- Where it sits: at the upper end of a rover arm's forearm, round the foot of the wrist motor, which it guards from knocks.
- Datum: the joint housing's end face, on the motor's axis.
- Motor: 42 mm across and 28 high. Its leads leave sideways 20 mm above the datum and turn upward within 27 mm of the axis.
- Housing: 62 mm across, with a neck of 60 mm over the last 5 mm below the datum; the guard should take up the 62 mm line again.
- Four M3 cap screws on a 52 mm circle, the first at 22.5°, hold the reducer behind the housing. Their heads, 5.5 mm across, stand on this side and must stay reachable from above.
- Load: only a hand or a stone brushing past. Every gram hangs at the arm's elbow.
- Two a year.

The joint's own four screws can hold the guard, so it needs no others. It is a shallow cup: a 3 mm floor under the screw heads and a thin wall round the motor.

Outside it is 62 mm, like the housing below its neck; at the neck a groove 5 mm wide and 1 mm deep stays open between the two. The heads reach 28.75 mm from the axis, so a wall of 1.5 mm, with its inside at 29.5, still clears them by 0.75. The floor's bore is 42.3 mm, which slides over the motor.

The wall ends 20 mm up, level with the leads, so they can bend upward inside the rim without a notch. I turn it from 6061-T6 bar in two chuckings and drill four 3.4 mm holes. A fine groove runs round the outside. The piece weighs under 30 g.

The part in CadQuery (millimetres):

```python
"""Wrist sleeve. The forearm's upper end, in which the wrist motor stands."""

import cadquery as cq

UNIT_BOLTS = 52
ARM_MOTOR = (42, 14, 28, 16, 26, 3, 6, 22)
SEAM_W, SEAM_DEPTH = 1, 0.5
DRUM_D = 62
SLEEVE_H = 20
SLEEVE_FLOOR = 3
SLEEVE_SEAM = 11
CLEAR = {2: 2.4, 2.5: 2.9, 3: 3.4, 4: 4.5, 5: 5.5, 6: 6.6}  # clearance holes, ISO 273 medium

bore_r = ARM_MOTOR[0] / 2 + 0.15
outer_r = DRUM_D / 2
inner_r = outer_r - 1.5

# half section as (radius, z), chamfers included
WRIST_SLEEVE_PROFILE = [
    (bore_r, 0),
    (outer_r - 0.5, 0),
    (outer_r, 0.5),
    (outer_r, SLEEVE_H - 0.3),
    (outer_r - 0.3, SLEEVE_H),
    (inner_r + 0.3, SLEEVE_H),
    (inner_r, SLEEVE_H - 0.3),
    (inner_r, SLEEVE_FLOOR),
    (bore_r + 0.3, SLEEVE_FLOOR),
    (bore_r, SLEEVE_FLOOR - 0.3),
]

bolt_holes = (
    cq.Workplane("XY")
    .polarArray(UNIT_BOLTS / 2, 22.5, 360, 4)
    .circle(CLEAR[3] / 2)
    .extrude(SLEEVE_FLOOR)
)

# A fine groove round the drum, from SLEEVE_SEAM upward.
seam = (
    cq.Workplane("XY", origin=(0, 0, SLEEVE_SEAM))
    .circle(DRUM_D / 2 + 0.5)
    .circle(DRUM_D / 2 - SEAM_DEPTH)
    .extrude(SEAM_W)
)

guard = (
    cq.Workplane("XZ")
    .polyline(WRIST_SLEEVE_PROFILE)
    .close()
    .revolve(360, (0, 0, 0), (0, 1, 0))
    .cut(bolt_holes)
    .cut(seam)
)

result = guard
```
